In an ankle trainer, a link drives a lever of 3.04 mm sheet steel, and this pin is the hinge between them. The lever has a 6.1 mm hole, countersunk at 90° to 9 mm on its inner face, where another plate passes 2.9 mm away. On the outer side the link turns on an 8.08 mm bronze bore, 4.04 mm wide over its bush, and must run at least 1 mm clear of the lever; it pushes and pulls with up to 450 N and has to come off for service. A guard's wall stands 11 mm from the lever's outer face, and the lever may sway 2.6 mm toward it. Greased, indoors; 3,000 a year.

Nothing may stand out on the inner face, so a nut or a clip there is out. I rivet the pin's 6.0 mm tail into the countersink, where it fills the 9 mm mouth flush. Stainless 304 is ductile enough to be set this way, and needs no plating that the riveting would crack.

A 12 mm collar, 1.5 mm thick, seats on the lever and spaces the link. The 8 mm journal leaves 0.3 mm of end play beside the bush, and a groove takes a standard 6 mm E-clip, so the link comes off without drilling. The load acts about 3.5 mm from the lever: 450 x 3.5 = 1,575 N mm, or 71 MPa in the 6.1 mm shank. The tip ends 8.1 mm out, 2.9 mm short of the guard. The blank is turned in one set-up, with a straight tail 6.0 mm across and 4.0 mm long. The model shows the tail as riveted, and must not be turned so: its 9 mm head would not pass the 6.1 mm hole. Hole and countersink hold 112 mm³, and 112 / 28.3 mm² = 4.0 mm of tail fills them.

The model, in FreeCAD:

```python
"""Lever pin, drawn as riveted. A shouldered stud whose tail is set flush into the lever's countersink, clear of the plate that passes there."""

import FreeCAD as App
import Part
from FreeCAD import Vector

SHEET = 3.04
JOURNAL_D = 8
BUSH_FLANGE_T = 1
END_PLAY = 0.3
COLLAR_D, COLLAR_T, RIVET_D, RIVET_HEAD_D = 12, 1.5, 6.1, 9
LINK_CLIP = (6, 12, 0.7)
CLIP_PLAY = 0.1
CLIP_TIP = 1.5
EYE_L = SHEET + BUSH_FLANGE_T + END_PLAY  # a pin's length from the link's face to its clip


def clip_end(d, clip, z):
    """A shaft's end with the groove for an E-clip, from z on."""
    groove_d, _, thick = clip
    far = z + thick + CLIP_PLAY
    return [(d, z), (groove_d, z), (groove_d, far), (d, far), (d, far + CLIP_TIP - 0.5), (d - 1, far + CLIP_TIP)]


LEVER_PIN_EYE = [(COLLAR_D, COLLAR_T), (JOURNAL_D, COLLAR_T), *clip_end(JOURNAL_D, LINK_CLIP, COLLAR_T + EYE_L)]
RIVET_HEAD = [(0, -SHEET), (RIVET_HEAD_D, -SHEET), (RIVET_D, (RIVET_HEAD_D - RIVET_D) / 2 - SHEET)]
profile = [*RIVET_HEAD, (RIVET_D, 0), (COLLAR_D, 0), *LEVER_PIN_EYE, (0, LEVER_PIN_EYE[-1][1])]

points = [Vector(d / 2, 0, z) for d, z in profile]
face = Part.Face(Part.makePolygon(points + [points[0]]))

result = face.revolve(Vector(0, 0, 0), Vector(0, 0, 1), 360)
Part.show(result)
```
